- Four of these hold the upper frame plate of a serving robot over its chassis plate. Datum: the post's axis at the chassis plate's top face.
- Below: a 5 mm plate with two 6.6 mm holes, 9 mm before and behind the axis, and a 4.1 mm locating hole on it.
- Above, 78 mm up: a 6 mm plate and on it a 7 mm casting, with the same hole pattern; their locating holes are 4.2 mm.
- A 100 N shove at the robot's top, 1,235 mm above the datum, is shared by two pairs of posts 196 mm apart. It pulls or presses each by about 315 N; the weight above adds about 125 N of pressure.
- Room: 30 mm across the robot, 45 mm along it.
- Dry indoor use, inside covers.
- 8,000 a year.

The load hardly matters: 440 N on a 20 × 35 mm section is 0.6 MPa. What sizes the post is the hole pattern in its ends. Two M6 threads 18 mm apart with a 4 mm dowel hole between them leave 4 mm of metal beside the dowel and 5.5 mm at the ends of the section.

So I take 20 × 35 mm flat bar in 6061-T6 and leave its four long faces as they come. Only the ends are worked: sawn to 78 mm, drilled, tapped and reamed. The saw cut sets the distance between the plates, so length and squareness are what to inspect.

The threads are 18 mm deep, three diameters, because aluminium is softer than the screws. The dowel holes are 8 mm deep for 6 mm of grip. Both ends are alike, so the bare post has no wrong way up. Its dowels give it one: the lower stands out 4 mm, and the upper 10 mm, to pass through the 6 mm plate into the casting. Upside down, the post would leave the casting without its dowel, so the long dowel goes on top.

CAD program (FreeCAD, mm):

```python
"""Post."""

import FreeCAD as App
import Part
from FreeCAD import Vector

DOWEL = 4
DOWEL_GRIP = 6
POST_W = 20
POST_L = 35
POST_H = 78
POST_PITCH = 18
POST_THREAD = 18

post = Part.makeBox(POST_W, POST_L, POST_H, Vector(-POST_W / 2, -POST_L / 2, 0))

holes = []
for z, inward in ((0, Vector(0, 0, 1)), (POST_H, Vector(0, 0, -1))):
    for k in (-1, 1):
        holes.append(Part.makeCylinder(6 / 2, POST_THREAD, Vector(0, k * POST_PITCH / 2, z), inward))  # M6
    holes.append(Part.makeCylinder(DOWEL / 2, DOWEL_GRIP + 2, Vector(0, 0, z), inward))  # H7

result = post.cut(holes)
Part.show(result)
```
